Behind the nose of a painting robot stands an upright dark panel that closes the body, shows two blue lamps and lets cooling air out. Heights are above the floor and widths from the centre line. Above, it meets a 3 mm hood, whose outer skin has its corners at ±169/505, ±212/494, ±247/455, ±254/443 and ±259/428; all but the last are rounded, by 70, 36, 14 and 12 mm in turn. The side panels' inner faces stand at ±217/353, ±244/400 and ±254/428, and a sill lies under 353. A backing plate, ±95 wide and 347 to 386 high, is there to bond it to. The sill also rises in front of the panel, to 386 within ±125 and falling to 352 at ±207, which leaves a slot 5.3 mm wide before the backing. Lamp modules 36 mm square sit behind ±168/412. The air needs at least 500 mm² above the backing. Twenty are made a year.

It carries no load but is the robot's face, so it should be glossy, flat and free of screws. Black acrylic, 5 mm thick, gives that straight from the laser, with no tool and no paint. It has to enter the 5.3 mm slot behind the sill, and cast sheet sold as 5 mm can measure up to 5.9 mm. So measure each sheet before cutting and use none over 5.1 mm, which leaves 0.2 mm for the glue.

The top edge follows the hood's inner skin with a 0.6 mm gap, so the hood can be lowered over it. The bottom edge is straight at 353 mm and stands on the sill. The middle is bonded to the backing plate.

For each lamp I cut a three-armed window, 15.3 mm wide, that takes a flush blue lens with 15 mm wide arms and 0.17 mm of play all round; its meeting point lies over the lamp module.

Seven slots of 7 × 12 mm at 18 mm pitch pass about 560 mm² of air. They are centred at 398 mm, so their lower ends clear the backing by 6 mm.

The part in CadQuery (millimetres):

```python
"""Fascia, drawn lying flat: x is the width from the centre line, y the height above the floor, and z = 0 the back face."""

import math
import cadquery as cq

WALL = 3
BELT = 428
NOSE = -388
DECK_Y, DECK_Z = -200, 524
HOOD = [(NOSE, (170, 502), (212, 492), (246, 454), (253, 442), (258, BELT)),
        (DECK_Y, (165, DECK_Z), (213, 510), (252, 462), (260, 447), (265, BELT))]
HOOD_RADII = (70, 36, 14, 12)
FASCIA_T, FASCIA_LOW, FASCIA_BACK = 5, 353, NOSE + 30
GRILLE_SLOT = (7, 12, 2)
GRILLE_PITCH = 18
GRILLE_Z = 398
FRONT_LAMP, LAMP_ARMS, LAMP_WIDE = (168, 412), ((68, 70), (188, 62), (305, 52)), 15


def outline(points):
    """A sketch through (u, v) corners; (u, v, radius) is a rounded one."""
    corners = [p[:2] for p in points]
    sketch = cq.Sketch().polygon([*corners, corners[0]])
    for p in points:
        if len(p) > 2:
            sketch.vertices(cq.selectors.NearestToPointSelector((p[0], p[1], 0))).fillet(p[2]).reset()
    return sketch


def both_sides(half):
    """A whole outline from its +x half."""
    return [*half, *[(-p[0], *p[1:]) for p in reversed(half)]]


def inset(points, by):
    """The inner corners of a counter-clockwise run, moved inward."""
    moved = []
    for a, b, c in zip(points, points[1:], points[2:]):
        u = (cq.Vector(*b) - cq.Vector(*a)).normalized()
        v = (cq.Vector(*c) - cq.Vector(*b)).normalized()
        k = by / (1 + u.dot(v))
        moved.append((b[0] - k * (u.y + v.y), b[1] + k * (u.x + v.x)))
    return moved


def bonnet_row(y):
    k = (y - NOSE) / (DECK_Y - NOSE)
    return [(a[0] + k * (b[0] - a[0]), a[1] + k * (b[1] - a[1])) for a, b in zip(HOOD[0][1:], HOOD[1][1:])]


def hood_top(row, depth):
    """The rounded corners inside the hood, from the belt up to the top."""
    run = [*reversed(row), (-row[0][0], row[0][1])]
    return [(x, z, r - depth) for (x, z), r in zip(inset(run, depth), reversed(HOOD_RADII))]


def lamp_outline(grow=0.0):
    """The three arms of a front lamp, about their meeting point."""
    half, points = LAMP_WIDE / 2 + grow, []
    for (angle, long), (following, _) in zip(LAMP_ARMS, (*LAMP_ARMS[1:], LAMP_ARMS[0])):
        a = math.radians(angle)
        between = math.radians((following - angle) % 360 / 2)
        for v in (-half, half):
            u = long + grow
            points.append((u * math.cos(a) - v * math.sin(a), u * math.sin(a) + v * math.cos(a), 3 + grow))
        r = half / math.sin(between)
        points.append((r * math.cos(a + between), r * math.sin(a + between), 14 - grow))
    return points


top = hood_top(bonnet_row(FASCIA_BACK - FASCIA_T), WALL + 0.6)
plate = (
    cq.Workplane("XY")
    .placeSketch(outline(both_sides([(215, FASCIA_LOW, 6), (242.5, 400), (253, BELT), *top])))
    .extrude(FASCIA_T)
)

lamp = (
    cq.Workplane("XY")
    .placeSketch(outline(lamp_outline(0.17)))
    .extrude(FASCIA_T)
    .translate((*FRONT_LAMP, 0))
)

slot_w, slot_h, slot_r = GRILLE_SLOT
grille = (
    cq.Workplane("XY", origin=(0, GRILLE_Z, 0))
    .rarray(GRILLE_PITCH, 1, 7, 1)
    .rect(slot_w, slot_h)
    .extrude(FASCIA_T)
    .edges("|Z")
    .fillet(slot_r)
)

result = plate.cut(lamp).cut(lamp.mirror("YZ")).cut(grille)
```
